Side brushes sweep dirt from walls into the path of a robot cleaner. This hub holds the bristles and turns them. Heights are in mm above the floor.

- Bristles: three nylon bundles, 3 thick, evenly spaced, reaching the floor at radius 80.
- Shaft: upright, 5 mm square from height 7 to 13.5, tapped M2.5 from below. The screw's head is 5 across and 2.1 high.
- Round the shaft the gearmotor's nose has a recess 10.2 across, open downward from height 10.5 to 14. The robot's underside is at 10.
- 150 rpm; 0.1 N m when jammed.
- It strikes chair legs and skirting all day and must neither break nor mark them.
- Hair should be kept from the shaft.
- Owners replace it with a screwdriver.

We need 120,000 a year.

Because the arms hit furniture all day, I mould the hub in TPU, straight over the three bundles. Each bundle is gripped for 13 mm in a sleeve 5.2 across that runs out to radius 28. The sleeve bends when it meets a chair leg and springs back.

The bundles lie at height 6.5, which leaves the sleeves 0.9 below the robot's underside. A neck, 9.4 to 9.6 across, rises into the gearmotor's recess, so hair has to climb round it to reach the shaft.

A 5.1 square socket takes the shaft. Below it a 1.5 floor is clamped by the screw, whose head sits in a 5.6 counterbore, well off the floor. A groove round the neck keeps the walls near 3 mm, where a solid hub would sink as it cools.

CAD program (build123d, mm):

```python
"""Brush hub."""

from math import radians, tan
from build123d import *

ADD = Mode.ADD
CUT = Mode.SUBTRACT
ASIDE = Mode.PRIVATE
DRAFT = 0.6
SLEEVE_R = 28
TUFT_Z = 6.5
BRUSH_ARMS = (0, 120, 240)


def rect(x0, x1, y0, y1, r=0):
    with BuildSketch(mode=ASIDE) as sketch:
        with Locations(((x0 + x1) / 2, (y0 + y1) / 2)):
            RectangleRounded(abs(x1 - x0), abs(y1 - y0), r) if r else Rectangle(abs(x1 - x0), abs(y1 - y0))
    return sketch.sketch


def centred(x, y, w, h, r=0):
    return rect(x - w / 2, x + w / 2, y - h / 2, y + h / 2, r)


def polygon(*points):
    """A third number rounds that corner."""
    with BuildSketch(mode=ASIDE) as sketch:
        with BuildLine():
            Polyline(*[point[:2] for point in points], close=True)
        make_face()
        for u, v, r in [point for point in points if len(point) == 3]:
            fillet(sketch.vertices().sort_by_distance((u, v, 0))[0], r)
    return sketch.sketch


def grown(outline, by):
    face = Face(outline.face().outer_wire().offset_2d(by, kind=Kind.INTERSECTION))
    return face if face.normal_at().Z > 0 else -face


PLANES = {"z": Plane.XY, "x": Plane.YZ, "y": Plane.XZ}


def prism(outline, a, b, mode=ADD, along="z", draft=DRAFT):
    """Extrudes an outline from a to b; it narrows toward b by the draft, or widens if that is negative."""
    if along == "y":
        a, b = -a, -b
    if draft < 0:
        outline, a, b, draft = grown(outline, abs(b - a) * tan(radians(-draft))), b, a, -draft
    solid = extrude(outline, abs(b - a), taper=draft, mode=ASIDE)
    add(PLANES[along].location * Pos(0, 0, a) * (solid if b > a else solid.mirror(Plane.XY)), mode=mode)


def straight(outline, a, b, mode=ADD, along="z"):
    prism(outline, a, b, mode, along, 0)


def posts(places, d, a, b, mode=ADD, along="z", draft=DRAFT):
    """Round bosses or holes, d across at a."""
    if along == "y":
        a, b = -a, -b
    frames = [PLANES[along].location * Location(Plane((u, v, a), (1, 0, 0), (0, 0, b - a))) for u, v in places]
    shape = Solid.make_cone(d / 2, d / 2 - abs(b - a) * tan(radians(draft)), abs(b - a)) if draft else Solid.make_cylinder(d / 2, abs(b - a))
    add([frame * shape for frame in frames], mode=mode)


def holes(places, d, a, b, along="z"):
    posts(places, d, a, b, CUT, along, 0)


def rod(d, a, b, mode=ADD):
    posts([(0, 0)], d, a, b, mode, "z", 0)


def turned(*profile, mode=ADD, y=0, arc=360, start=-90):
    """Revolves a profile of (r, z) about the upright axis through (0, y)."""
    solid = revolve(Plane.XZ * polygon(*profile), Axis.Z, arc, mode=ASIDE)
    add(Pos(0, y) * Rot(0, 0, start + 180 * (arc == 360)) * solid, mode=mode)


TUFT_D, TUFT_ROOT, SQUARE, SQUARE_END = 3, 15, 5, 7

with BuildPart() as hub:
    turned((0, 3.5), (6, 3.5), (10, 4.7), (11, TUFT_Z), (10.9, 9.4), (8.1, 9.4), (8, TUFT_Z + 0.5), (4.8, TUFT_Z + 0.5), (4.7, 13), (0, 13))
    with PolarLocations(0, len(BRUSH_ARMS)):
        posts([(0, TUFT_Z)], TUFT_D + 2.2, -8.5, -SLEEVE_R, along="y", draft=0)
        holes([(0, TUFT_Z)], TUFT_D, -TUFT_ROOT, -SLEEVE_R, "y")
    straight(centred(0, 0, SQUARE + 0.1, SQUARE + 0.1), SQUARE_END, 13, CUT)
    rod(5.6, 3, 5.5, CUT)
    rod(2.8, 3, 13, CUT)

result = hub.part
```
